This piece joins a caster's swivel to its axle. Origin: the swivel axis at axle height; x sideways, y back, z up, in mm.

On the swivel axis: bushes of 10 outside, z 1.5 to 9.5, and 12 outside, z 14 to 24; a 24 thrust bearing standing at z = 24, which must get no side force; a 20 washer up to 35; a 24.78 dust cap from 35 to 37, flush on top. A 14 wide circlip turns just under the lower bush.

The axle lies along x at y = 30, with a 10.08 knurl between shoulders at x = ±8. The wheels are 64 across, middles at x = ±20; their treads are ellipses, 12 half-wide at radius 18.

Load: 250 N a wheel, at times 500 N on one, and 2 kN on both for a moment. One machining set-up at most. 100,000 a year.

I mould it in 30% glass-filled nylon, parted through the swivel axis. The bushes must line up, so their seats are cored under size, then drilled and reamed in one set-up; nothing else is machined.

The barrel is 27.5 mm across, which leaves 1.5 mm of wall round a 24.5 mm room for the thrust bearing. That is wider than the space between the treads, so its back is hollowed to clear them by 0.7 mm. Cores from above, below and the flanks thin the mass round the bushes.

One loaded wheel twists the web by 500 N x 20 mm = 10 Nm. The web is 12 mm wide, with two 4 mm cells cored from above, so cheeks and underside stay whole. It meets barrel and boss in coves of 1.5 mm, because sharp corners crack in this material. The boss is 17 mm across on a 10 mm bore. Melt fronts meet round the bushes, so the 2 kN case needs a load test.

The part in CadQuery (millimetres):

```python
"""Body."""

import math
import cadquery as cq

WHEEL_R = 32
WHEEL_X = 20  # middle of the caster to middle of a tread
TREAD_HALF, TREAD_RISE = 12, 14  # half axes of the tread's ellipse
TREAD_R = WHEEL_R - TREAD_RISE
SWIVEL_BEARING = (10, 24, 9)  # 51100 thrust bearing, greased, static rating 15.3 kN: it takes the weight
UPPER_BUSH, LOWER_BUSH = (10, 12, 10), (8, 10, 8)  # PTFE-lined, sold oversize for seats reamed H7: they take the offset's moment
WASHER = (10.5, 20, 2)  # ISO 7089 M10: it backs the thrust bearing's inner ring out beyond the balls' pitch circle
SEAT_LEAD = 0.2
OFFSET = 30
BARREL_D, BARREL_BOTTOM, BARREL_TOP, BARREL_EDGE = 27.5, -1.5, 37, 0.8
BOSS_D, BOSS_RISE, BOSS_HALF = 17, 0.5, 7.9  # the boss is set high, for thick sides; only its underside shows
WEB_W = 12
WEB_OUTLINE = [(8, -1), (OFFSET, -5.3), (OFFSET + 4, 7.5), (8, 31)]
WEB_ROOT_R = 1.5  # the web runs into barrel and boss in coves, since a sharp corner cracks in glass-filled nylon
CELL_W, CELLS = 4, [(15.2, 20, 0.5), (23, 27.5, 5.8)]  # from y, to y, floor: the web is a box of two cells, against the twist of one wheel's load
TYRE_GAP = 0.7  # the barrel's back is hollowed to clear the treads
SPIGOT_H = 2
SWIVEL_Z = BARREL_TOP - SPIGOT_H - WASHER[2] - SWIVEL_BEARING[2]
SWIVEL_ROOM_D, DUST_SEAT_D = 24.5, 24.7  # clear of the swivel bearing, which takes no side force
JOURNAL_Z, REAM_DEPTH, REAM_LEAD = 1.5, UPPER_BUSH[2] + 1, 0.3  # the lower bush's foot; the upper bush's seat
CLIP_ROOM_D = 15
BARREL_FLOOR = (12, 15)  # the barrel is cored from below and from above to this floor
BACK_CORE_R, BACK_CORE_Z = 12, 2  # the core at the web's root comes from above, and leaves the web's underside whole
BARREL_CORE_R, BARREL_RIBS = (8.5, 11.1), 8
FLANK_CORE_D, FLANK_FLOOR = 5, (6.8, 5.5, 8)  # a round core thins each flank between bush and tread; the middle of its floor
DRAFT, ROOT_R, RIB_T = 1, 0.8, 1.6
AXLE_BORE = 10
SLOPE = math.tan(math.radians(DRAFT))


def drafted(faces, height, draft):
    """Level faces drawn out along z, each narrowing by the draft."""
    solids = []
    for face in faces:
        foot = face.outerWire()
        head = foot.offset2D(-abs(height) * math.tan(math.radians(draft)), "intersection")[0]
        solids.append(cq.Solid.makeLoft([foot, head.moved(cq.Location((0, 0, height)))], True))
    return cq.Workplane().newObject(solids)


def barrel_bore():
    """From below: room for the circlip, the seats of both bushes, the swivel bearing's room and the dust cap's seat."""
    clip, lower, upper, seat = CLIP_ROOM_D / 2, LOWER_BUSH[1] / 2, UPPER_BUSH[1] / 2, DUST_SEAT_D / 2
    step = SWIVEL_Z - REAM_DEPTH
    outline = [(0, BARREL_BOTTOM), (clip + SLOPE * (JOURNAL_Z - BARREL_BOTTOM), BARREL_BOTTOM), (clip, JOURNAL_Z), (lower, JOURNAL_Z),
               (lower, step - (upper - lower) / math.tan(math.radians(59))), (upper, step), (upper, SWIVEL_Z - REAM_LEAD),
               (upper + REAM_LEAD, SWIVEL_Z), (SWIVEL_ROOM_D / 2, SWIVEL_Z), (seat, BARREL_TOP - SPIGOT_H),
               (seat, BARREL_TOP - 2 * SEAT_LEAD), (seat + SEAT_LEAD, BARREL_TOP), (0, BARREL_TOP)]
    return cq.Workplane("XZ").polyline(outline).close().revolve(360, (0, 0, 0), (0, 1, 0))


def ribbed_ring(inner, outer, ribs):
    """The hollows between two round walls and their ribs, in plan."""
    return (
        cq.Sketch()
        .circle(outer)
        .circle(inner, mode="s")
        .parray(outer / 2, 0, 360, ribs)
        .rect(outer + 1, RIB_T, mode="s")
        .reset()
        .vertices()
        .fillet(ROOT_R)
    )


def treads(gap):
    """The room of both treads, with a gap round them."""
    return (
        cq.Workplane("XY")
        .pushPoints([(-WHEEL_X, OFFSET + TREAD_R), (WHEEL_X, OFFSET + TREAD_R)])
        .ellipse(TREAD_RISE + gap, TREAD_HALF + gap, rotation_angle=-90)
        .revolve(360, (0, OFFSET, 0), (1, OFFSET, 0))
    )


def barrel_cores():
    """The hollows in front of the lower bush, which open downward."""
    plan = ribbed_ring(*BARREL_CORE_R, BARREL_RIBS)
    front = [face for face in plan if face.Center().y < 0]
    return drafted(front, BARREL_FLOOR[0] - BARREL_BOTTOM, DRAFT).translate((0, 0, BARREL_BOTTOM))


def upper_cores():
    """The hollows round the upper bush, which the swivel bearing covers."""
    seat = cq.Location((0, 0, SWIVEL_Z), (0, 0, 1), 180 / BARREL_RIBS)
    plan, back = [
        sorted(
            [face.moved(seat) for face in ribbed_ring(BARREL_CORE_R[0], outer, BARREL_RIBS)],
            key=lambda face: face.Center().y,
        )
        for outer in (BARREL_CORE_R[1], BACK_CORE_R)
    ]
    cores = drafted(plan[:-1], BARREL_FLOOR[1] - SWIVEL_Z, DRAFT)
    return cores.add(drafted(back[-1:], BACK_CORE_Z - SWIVEL_Z, DRAFT))


def flank_cores():
    """Behind the treads."""
    length = BARREL_D / 2
    core = cq.Solid.makeCone(
        FLANK_CORE_D / 2, FLANK_CORE_D / 2 + length * SLOPE, length, cq.Vector(*FLANK_FLOOR), cq.Vector(1, 0, 0)
    )
    return cq.Workplane(obj=core).edges("<X").fillet(ROOT_R).mirror("YZ", union=True)


def web_cells():
    """They are cored from above, so that the web's cheeks and its underside stay whole."""
    cells = cq.Workplane()
    for front, back, floor in CELLS:
        plan = cq.Sketch().rect(CELL_W, back - front).vertices().fillet(WEB_ROOT_R)
        cell = drafted(plan, BARREL_TOP - floor, -DRAFT / 2).faces("<Z").edges().fillet(ROOT_R)
        cells.add(cell.translate((0, (front + back) / 2, floor)))
    return cells


def web_width():
    """The room between the web's cheeks, which flare into barrel and boss."""
    plan = (
        cq.Sketch()
        .circle(BARREL_D / 2)
        .push([(0, (OFFSET + BOSS_D) / 2)])
        .rect(WEB_W, OFFSET + BOSS_D)
        .clean()
        .reset()
        .vertices(cq.selectors.BoxSelector((-BARREL_D / 2, 1, -1), (BARREL_D / 2, BARREL_D / 2, 1)))
        .fillet(WEB_ROOT_R)
    )
    end, cheek, boss = BARREL_D / 2, WEB_W / 2, BOSS_D / 2
    rim = boss + 2 * WEB_ROOT_R
    section = (
        cq.Sketch()
        .polygon([(-end, 0), (end, 0), (end, boss), (cheek, boss), (cheek, rim),
                  (-cheek, rim), (-cheek, boss), (-end, boss), (-end, 0)])
        .vertices(cq.selectors.BoxSelector((-WEB_W, 1, -1), (WEB_W, boss + WEB_ROOT_R, 1)))
        .fillet(WEB_ROOT_R)
    )
    flare = (
        cq.Workplane("XY", origin=(0, OFFSET, BOSS_RISE))
        .placeSketch(section)
        .revolve(360, (0, 0, 0), (1, 0, 0))
    )
    return (
        cq.Workplane("XY", origin=(0, 0, -BOSS_D))
        .placeSketch(plan)
        .extrude(BOSS_D + BARREL_TOP)
        .union(flare)
    )


width = web_width()
side = (
    cq.Sketch()
    .polygon(WEB_OUTLINE + WEB_OUTLINE[:1])
    .push([(OFFSET, BOSS_RISE)])
    .circle(BOSS_D / 2)
    .clean()
    .reset()
    .vertices(cq.selectors.BoxSelector((BARREL_D / 2, -BARREL_TOP, -1), (OFFSET + BOSS_D / 4, BARREL_TOP, 1)))
    .fillet(2 * WEB_ROOT_R)
)
cheek = drafted(side, BOSS_HALF, DRAFT).val().moved(cq.Location(cq.Plane.named("YZ")))
web = cq.Workplane(obj=cheek).mirror("YZ", union=True).intersect(width)

rooms = (
    treads(TYRE_GAP)
    .add(barrel_bore())
    .add(barrel_cores())
    .add(upper_cores())
    .add(flank_cores())
    .add(web_cells())
)
axle = cq.Workplane("YZ", origin=(0, OFFSET, 0)).circle(AXLE_BORE / 2).extrude(BOSS_HALF, both=True)
body = (
    cq.Workplane("XY", origin=(0, 0, BARREL_BOTTOM))
    .circle(BARREL_D / 2)
    .extrude(BARREL_TOP - BARREL_BOTTOM)
    .rotate((0, 0, 0), (0, 0, 1), 90)
    .edges("%CIRCLE")
    .fillet(BARREL_EDGE)
    .union(web)
    .cut(rooms)
    .cut(axle)
)

result = body
```
